Two adjustable back-up stops, 60 a year, are wanted for the vertical travel of a machine's carriage, to be set by hand anywhere along a fixed upright rod of 14 mm diameter. A steel finger on the carriage passes beside the rod, covering the space from 10 to 30 mm from the rod's axis, and must meet the stop squarely whichever way round the stop has been fixed. Limit switches normally end the travel 14 mm earlier; if they fail, the feed can push with 36 kN, and the stop should then slip along the rod rather than hold, among iron chips and cutting oil.

A round collar meets the finger equally well at any angle, so the fitter only has to set its height. With 44 mm outside diameter it reaches 22 mm from the rod's axis and overlaps the finger by 12 mm.

One radial M8 hole halfway along its 20 mm length takes a set screw. The wall is 15 mm thick, so a short screw sinks below the surface and catches nothing. The screw holds by friction only, which gives the slip that is asked for: to hold 36 kN at a friction of 0.15 on two faces, it would have to press with 36 / (2 × 0.15) = 120 kN, far beyond an M8.

The collar carries little in normal work, so S235 bar is enough. It is turned, reamed to 14 mm so that it slides on the rod without rocking, tapped, and blackened. Both outer edges have a 1 mm chamfer for the hand.

The model, in FreeCAD:

```python
"""Trip dog."""

import FreeCAD as App
import Part
from FreeCAD import Vector

TRIP_D = 14
Y = Vector(0, 1, 0)


def set_screw_hole(z, r):
    """M8, from the axis out through the wall toward +Y."""
    return Part.makeCylinder(8 / 2, r + 1, Vector(0, 0, z), Y)


bore = TRIP_D
outside = 44

ring = Part.makeCylinder(outside / 2, 20)
rims = [e for e in ring.Edges if isinstance(e.Curve, Part.Circle)]
ring = ring.makeChamfer(1, rims)
ring = ring.cut(Part.makeCylinder(bore / 2, 20))
ring = ring.cut(set_screw_hole(10, outside / 2))

result = ring
Part.show(result)
```
